PCR tubes come in straight strips of eight, and a mini centrifuge needs a rotor for two of them. Heights in mm from the face under its nut.

- Strip: pitch 9, 63 between end tubes; each tube 6.0 at the shoulder under a rim of 7, then a 17° cone.
- Hub: cone from 11 diameter to 7.2 over 5, its top at −1.5; M6 stud to +6; driving cross pin 2.5 × 16 at −8.75.
- The nut has a 13 boss and wings 20 across and 18 high, their top corners bevelled 3.2 at 45°; strips must pass it.
- Room: a sphere of radius 66 centred at −25.8, the lid's inside, where a boss reaches in to radius 56.7 and down to −9.5; a fixed collar with its top at −5.5 and a bore of radius 12. Keep 3 clear.
- 4000 rpm; thin tubes must not bend.
- It finds its own seat when dropped on, or the nut won't start.
- Wiped with ethanol; 20,000 a year.

Straight strips call for straight rows, so the rotor is a bar with two wings, each with eight holes at 9 mm pitch. The tubes lean at 45°, with their mouths 21.5 mm from the centre line, which lets the strips slide in over the nut.

At speed a thin tube would bend outward below its hole. Each wing therefore turns down into a cradle that runs 13.5 mm along the tubes, with a groove for each. The holes are 6.2, straight for 9 mm, then follow the 17° cone, so a tube hangs by its rim.

The rotor is 75 long. Its corners swing at radius 51 and clear the lid's wall by about 7 mm and its boss by 5.7 mm.

The socket takes the cone and has four notches for the pin, with ramped teeth between them. On a tooth the rotor stands 6.6 high and hides the 6 mm stud from the nut. Glass-filled nylon, fed on the axis, keeps it stiff and balanced.

The part in CadQuery (millimetres):

```python
"""Strip rotor."""

from math import radians, sqrt, tan
import cadquery as cq

draft = 1
root_r = 0.8
z_rotor = 76
shaft_length = 15
z_motor = 51
hub_d = 11
cone_top_d = 7.2
cone_h = 5
seat_gap = 1.5
dowel_d = 2.5
z_dowel = z_motor + shaft_length + dowel_d / 2  # the drive pin rests on the shaft's end, and so sets the rotor's height
well_r = 12.8
rotor_wall = 2.5
socket_r = 8.6
socket_h = 14.2
stud_hole = 6.8
ramp_angle = 42
places = 8
tube_angle = 45
pcr_hole, pcr_straight, pcr_cone = 6.2, 9, 17  # a 0.2 ml tube hangs by its rim of 7, its cone just clear
strip_pitch, strip_y, strip_length, strip_flat, strip_lead_in = 9, 21.5, 75, 3.1, 0.2  # 0.2 ml PCR strips
cradle_length, cradle_faces = 13.5, (2.2, 5.1)  # along the tubes, and outward from their axes
strip_places = [cq.Location((0, 0, 0), (0, 0, 1), turn)
                * cq.Location((strip_y, (k - (places - 1) / 2) * strip_pitch, strip_y - well_r), (0, 1, 0), -tube_angle)
                for turn in (0, 180) for k in range(places)]


def outline(*points):
    """A polygon; a third number rounds that corner."""
    corners = [p[:2] for p in points]
    sketch = cq.Sketch().polygon(corners + corners[:1])
    for x, y, radius in (p for p in points if len(p) > 2):
        sketch = sketch.vertices(cq.selectors.NearestToPointSelector((x, y, 0))).fillet(radius).reset()
    return sketch


def turned(*points):
    """A solid of revolution about z from (radius, height) points."""
    return cq.Workplane("XZ").placeSketch(outline(*points)).revolve(360, (0, 0, 0), (0, 1, 0))


def hub_seat():
    """The room for the hub. Four notches take its drive pin, and the pointed teeth between them turn the rotor into line.
    The teeth are longer than the stud's thread: on a rotor that isn't home, the nut finds none."""
    on_cone = lambda d: (d / 2, -seat_gap - cone_h * (d - cone_top_d) / (hub_d - cone_top_d))
    pin, half = z_dowel - z_rotor, dowel_d / 2 + 0.15
    flare = half + (socket_h + pin - 0.8) * tan(radians(ramp_angle))
    notch = [(half - 0.05, pin + half + 0.1, 0.8), (half, pin - 0.8), (flare, -socket_h)]
    profile = outline(*notch, *[(-p[0], *p[1:]) for p in reversed(notch)])
    seat = turned((0, 0), (stud_hole / 2, 0), on_cone(stud_hole), on_cone(hub_d + 0.3), (hub_d / 2 + 0.3, -socket_h), (0, -socket_h))
    for plane in ("XZ", "YZ"):
        seat = seat.union(cq.Workplane(plane).placeSketch(profile).extrude(socket_r + 1, both=True))
    return seat


def socket():
    return turned((0, -1), (socket_r + 1.4, -1), (socket_r + 1.4, -rotor_wall), (socket_r + 0.2, -rotor_wall, root_r), (socket_r, -socket_h), (0, -socket_h))


def tube_bore(d, through, flat, lead, cone):
    """A hole along -z with a lead-in, and a PCR tube's cone below it. Flats on its flanks let the mould's halves draw past each other"""
    bore = turned((0, -through - cone), (d / 2 - cone * tan(radians(pcr_cone / 2)), -through - cone), (d / 2, -through),
                  (d / 2, -lead), (d / 2 + lead + 1.2, 1.2), (0, 1.2))
    flats = cq.Workplane("XY", origin=(0, 0, -through)).box(flat, d + 0.04, through + 1, centered=(True, True, False))
    return bore.union(flats)


def by_tube(down, out):
    """A point of the strip rotor's section: so far down a tube's axis from its mouth, and so far outward from that axis."""
    return strip_y + (out + down) / sqrt(2), strip_y - well_r + (out - down) / sqrt(2)


strip_underside = [by_tube(cradle_length, cradle_faces[1]), by_tube(cradle_length, cradle_faces[0]), by_tube(rotor_wall, cradle_faces[0]),
                   (well_r + rotor_wall * (sqrt(2) - 1), -rotor_wall, 4)]


def make_strip_rotor():  # each wing turns down into a grooved cradle, in which the spinning tubes lie
    half = [(well_r, 0, 2), (*by_tube(0, cradle_faces[1]), 1.5), *strip_underside]
    section = outline(*half, *[(-p[0], *p[1:]) for p in reversed(half)])
    drafted = cq.Workplane("XY", origin=(0, 0, -rotor_wall)).rect(2 * strip_length, strip_length).extrude(strip_y, taper=draft)
    rotor = (
        cq.Workplane("XZ")
        .placeSketch(section)
        .extrude(strip_length, both=True)
        .intersect(drafted)
        .union(socket())
        .cut(hub_seat())
    )
    bore = tube_bore(pcr_hole, pcr_straight, strip_flat, strip_lead_in, cradle_length + 1 - pcr_straight).val()
    for place in strip_places:
        rotor = rotor.cut(cq.Workplane(obj=bore.moved(place)))
    return rotor


result = make_strip_rotor()
```
